Under the deck of a walking robot hangs a 78 × 104 mm circuit board. This part guards it from below, holds two switches and anchors the leg leads.

From the robot's centre (x across, y aft, z up from this part's top face):

- Four spacers, M3 screws from below: x ±35, y -60 and 36. The board is 10 mm above, centred on y -12.
- Two snap-in rocker switches, bodies 19 × 12.7 mm, long side fore and aft, facing outward at x ±42, y 56, z -11.5.
- Six pairs of flat leads, 3.6 mm wide, held by 2.5 mm cable ties: x ±10, y -74, z -9 (leads run vertically); x ±47, y 16; x ±32, y 72 (leads lie flat, running fore and aft).
- Battery and switch wires rise to the board within x ±20, y 5 to 60.
- Moving legs tug at the leads, lightly but at every step.
- Five needed yearly.

Everything here is light and spread out, so I make one laser-cut frame of 1.21 mm 5052 with three folded tabs.

The frame is 78 mm wide like the board, and 142 mm long. A 48 × 112 mm window lets the wires rise and leaves 15 mm side rails for the spacer screws.

Each switch sits in a tab turned down 21 mm, with a 19.2 × 12.9 mm opening. At least 2.6 mm of flat metal remains round it, clear of the bend.

The ties go where the leads come in: on a front tab turned down 13 mm, on an ear at each side reaching out to x ±53, and at the rear edge. Each tie passes two 3.2 × 1.6 mm slots beside a web of 3.6 mm, the width of the lead, so it can't slide sideways. The slots' centres are 4 mm from the edge where the leads leave. Left square from the laser, that edge would chafe through leads tugged over it at every step. So it is rounded to 0.5 mm on both faces where the leads cross it, which leaves 0.2 mm flat between; for five a year, that is filed by hand. The slots are deburred, to spare the ties.

The model, in CadQuery:

```python
"""Tray. Guard frame under the servo board, with a tab turned down on each side for a switch, and a front tab and two ears for the lead ties; z = 0 is its top."""

import cadquery as cq

THIN = 1.21
M3_CLEAR = 3.4
FLANGE_R = 1.5
PCB_HOLE_IN = 4
SERVO_PCB, SERVO_PCB_Y = (78, 104), -12
TRAY_W, TRAY_FROM, TRAY_TO, TRAY_R = 78, -66, 76, 4
TRAY_WINDOW, TRAY_WINDOW_Y = (48, 112), 8
SWITCH_X, SWITCH_Y, SWITCH_DOWN, SWITCH_TAB_W, SWITCH_TAB_H = 42, 56, 11.5, 26, 21
ROCKER_BODY = (19, 12.7, 11)
ROCKER_PLAY = 0.2
CORE = 1.2
LEAD_TIE_SLOT = (3.2, 1.6)
LEAD_W, LEAD_TIE_IN = 3 * CORE, 4  # a flat lead, and the web that it is tied to; from a tie to the edge where the leads leave the tray
TIE_TAB_Y, TIE_TAB_W, TIE_TAB_H, FRONT_TIE_X = -74, 32, 13, 10  # turned down at the front
TIE_EAR_X, TIE_EAR_Y, TIE_EAR_L, MIDDLE_TIE_X = 53, 14, 12, 47  # an ear over each middle hip
REAR_TIE_X = 32
EDGE_R, EDGE_SHORT = 0.5, 0.1  # edges are rounded on both faces where the leads cross them, to just short of the corners


def corner_holes(board, y=0):
    return [(i * (board[0] / 2 - PCB_HOLE_IN), y + j * (board[1] / 2 - PCB_HOLE_IN)) for i in (-1, 1) for j in (-1, 1)]


DECK_POSTS = corner_holes(SERVO_PCB, SERVO_PCB_Y)

# Where the leads are tied: on the front tab (x, z), and on the ears and the rear (x, y).
FRONT_SEATS = [(side * FRONT_TIE_X, LEAD_TIE_IN - TIE_TAB_H) for side in (-1, 1)]
TOP_SEATS = [seat for side in (-1, 1) for seat in (
    (side * MIDDLE_TIE_X, TIE_EAR_Y + TIE_EAR_L / 2 - LEAD_TIE_IN),
    (side * REAR_TIE_X, TRAY_TO - LEAD_TIE_IN))]


def rounded_plate(width, length, y, radius):
    """A plate as thick as the sheet, with its top at z = 0 and its middle at y."""
    return (cq.Workplane("XY", origin=(0, y, 0))
            .rect(width, length).extrude(-THIN)
            .edges("|Z").fillet(radius))


def bent(plane, start, end, down, t):
    """The section of a strip that runs from start to end and is turned down there."""
    s = 1 if end > start else -1
    return (plane.moveTo(start, 0)
            .lineTo(end - s * 2 * t, 0)
            .tangentArcPoint((s * 2 * t, -2 * t))
            .lineTo(end, -down)
            .lineTo(end - s * t, -down)
            .lineTo(end - s * t, -2 * t)
            .tangentArcPoint((-s * t, t))
            .lineTo(start, -t)
            .close())


def tie_slots(plane, seats):
    """The two slots that a lead tie passes at each seat, beside a web as wide as the leads."""
    apart = LEAD_W + LEAD_TIE_SLOT[1]
    return (plane.pushPoints([(x + i * apart / 2, y) for x, y in seats for i in (-1, 1)])
            .rect(LEAD_TIE_SLOT[1], LEAD_TIE_SLOT[0])
            .extrude(-THIN))


def edge_waste(half):
    """What is taken off a sheet's end to round it on both faces; the sheet comes from -y and ends at y = 0."""
    sheet = (cq.Workplane("YZ").center(-2 * EDGE_R, 0)
             .rect(4 * EDGE_R, THIN).extrude(half, both=True)
             .edges("|X").fillet(EDGE_R))
    return (cq.Workplane("YZ")
            .rect(2 * EDGE_R, THIN + 2 * EDGE_R).extrude(half, both=True)
            .cut(sheet))


switch_tabs = (
    bent(cq.Workplane("XZ", origin=(0, SWITCH_Y, 0)), 0, SWITCH_X, SWITCH_TAB_H, THIN)
    .extrude(SWITCH_TAB_W / 2, both=True)
    .edges("|X and <Z").fillet(FLANGE_R)
    .mirror("YZ", union=True)
)
front_tab = (
    bent(cq.Workplane("YZ"), TRAY_FROM, TIE_TAB_Y, TIE_TAB_H, THIN)
    .extrude(TIE_TAB_W / 2, both=True)
    .edges("|Y and <Z").fillet(FLANGE_R)
)
window = rounded_plate(*TRAY_WINDOW, TRAY_WINDOW_Y, TRAY_R)
post_holes = cq.Workplane("XY").pushPoints(DECK_POSTS).circle(M3_CLEAR / 2).extrude(-THIN)
rockers = (
    cq.Workplane("YZ").center(SWITCH_Y, -SWITCH_DOWN)
    .rect(ROCKER_BODY[0] + ROCKER_PLAY, ROCKER_BODY[1] + ROCKER_PLAY)
    .extrude(SWITCH_X, both=True)
)

tray = (
    rounded_plate(TRAY_W, TRAY_TO - TRAY_FROM, (TRAY_FROM + TRAY_TO) / 2, TRAY_R)
    .union(rounded_plate(2 * TIE_EAR_X, TIE_EAR_L, TIE_EAR_Y, FLANGE_R))
    .union(switch_tabs)
    .union(front_tab)
    .cut(tie_slots(cq.Workplane("XZ", origin=(0, TIE_TAB_Y, 0)), FRONT_SEATS))
    .cut(tie_slots(cq.Workplane("XY"), TOP_SEATS))
    .cut(window)
    .cut(post_holes)
    .cut(rockers)
)

# The edges that the leads cross, on front tab, ears and rear.
tray = tray.cut(
    edge_waste(TIE_TAB_W / 2 - FLANGE_R - EDGE_SHORT)
    .rotate((0, 0, 0), (1, 0, 0), -90)
    .translate((0, TIE_TAB_Y + THIN / 2, -TIE_TAB_H))
)
for side in (-1, 1):
    tray = tray.cut(
        edge_waste(TIE_EAR_X - MIDDLE_TIE_X - FLANGE_R - EDGE_SHORT)
        .translate((side * MIDDLE_TIE_X, TIE_EAR_Y + TIE_EAR_L / 2, -THIN / 2))
    )
tray = tray.cut(
    edge_waste(TRAY_W / 2 - TRAY_R - EDGE_SHORT)
    .translate((0, TRAY_TO, -THIN / 2))
)

result = tray
```
